Between a stepper motor and a cast belt case we need an adapter that also lets the belt be tensioned. Origin: motor axis, on the case's face; the motor is behind.

Motor: NEMA 23, 56.4 square, pilot 38.1 × 1.6, four 5.1 mm holes on 47.14 square in a 5 mm flange. Its 26 mm pulley is already on the shaft when this part goes on. M4 × 12 screws come from the motor's side.

Case: 4 mm wall with slots allowing 1.5 mm each way; four M4 × 12 screws with 0.8 mm washers, ±12 across and ±21 up.

A plastic motor cover, 58 mm square inside, slides on from behind. Its two snap barbs, 16 wide and 0.6 high, hook on at top and bottom within 3 mm of the case.

On the outer side, a 2 mm steel cable anchor is held by two M3 screws, 4 mm above and below the axis. It runs back beside the motor, and a cable tie must pass beneath it. The cover's outer side has a slot for it, open toward the case and centred on the axis; at the mouth it is 17.5 mm wide outside and 19.5 inside.

Belt pull reaches 105 N at full motor torque. 5,000 a year.

The motor's pilot must sit square to the case or the belt runs off, so bore and seat are milled from 6061-T6 flat bar.

Thickness follows from the screws. The motor's M4 × 12 enter 7 mm after its flange, and the case screws 7.2 mm after wall and washer. At 8 mm the plate takes both in tapped holes without a screw coming through. The 38.2 mm bore fits the pilot and passes the 26 mm pulley.

The outline is 57.7 mm square, 0.15 mm inside the cover on each side, so the plate also centres it. Steps 1 mm deep and 3 mm long, at top and bottom on the case side, give the barbs their catch.

On the outer edge a pad stands 0.65 mm proud with two M3 threads in it. That is 0.5 mm beyond the cover's inner face, so it lies in the cover's slot. It holds the anchor 1.3 mm off the motor's side, which leaves room for the tie.

The model, in OpenSCAD:

```openscad
// Motor plate.

$fn = 96;
eps = 0.01;

// The corners of a u x v pattern.
function four(u, v) = [for (c = [[-1, -1], [1, -1], [1, 1], [-1, 1]]) [c[0] * u / 2, c[1] * v / 2]];

MOTOR_HOLES = four(47.14, 47.14);
PLATE_W = 57.7;
PLATE_T = 8;
PLATE_R = 4;
PLATE_BORE = 38.2;
PLATE_SCREWS = four(24, 42);
CATCH_L = 3;
CATCH_DEEP = 1;
PAD_H = 0.65;  // lifts the cable anchor off the motor, so that a tie passes under it
PAD_R = 8;
ANCHOR_W = 16;
ANCHOR_THREAD = 7;
ANCHOR_HOLES = [for (y = [-4, 4]) [y, -PLATE_T / 2]];  // (y, z)
ANCHOR_Y = PLATE_W / 2 + PAD_H;
PAD_FOOT = ANCHOR_W / 2 + sqrt(pow(PAD_R, 2) - pow(PAD_R - PAD_H, 2));

module outline() {
    difference() {
        union() {
            offset(r = PLATE_R) square(PLATE_W - 2 * PLATE_R, center = true);
            translate([0, -PAD_FOOT]) square([ANCHOR_Y, 2 * PAD_FOOT]);
        }
        for (y = [-PAD_FOOT, PAD_FOOT])
            translate([PLATE_W / 2 + PAD_R, y]) circle(r = PAD_R);
        circle(d = PLATE_BORE);
        for (p = concat(MOTOR_HOLES, PLATE_SCREWS))
            translate(p) circle(d = 4);
    }
}

module plate() {
    difference() {
        translate([0, 0, -PLATE_T]) linear_extrude(PLATE_T) outline();

        // catches for the cover's barbs
        for (y = [-PLATE_W / 2, PLATE_W / 2])
            translate([-PLATE_W / 2, y - CATCH_DEEP, -CATCH_L])
                cube([PLATE_W, 2 * CATCH_DEEP, CATCH_L + eps]);

        // threads of the cable anchor
        for (p = ANCHOR_HOLES)
            translate([ANCHOR_Y - ANCHOR_THREAD, p[0], p[1]])
                rotate([0, 90, 0]) cylinder(d = 3, h = ANCHOR_THREAD + eps);
    }
}

plate();
```
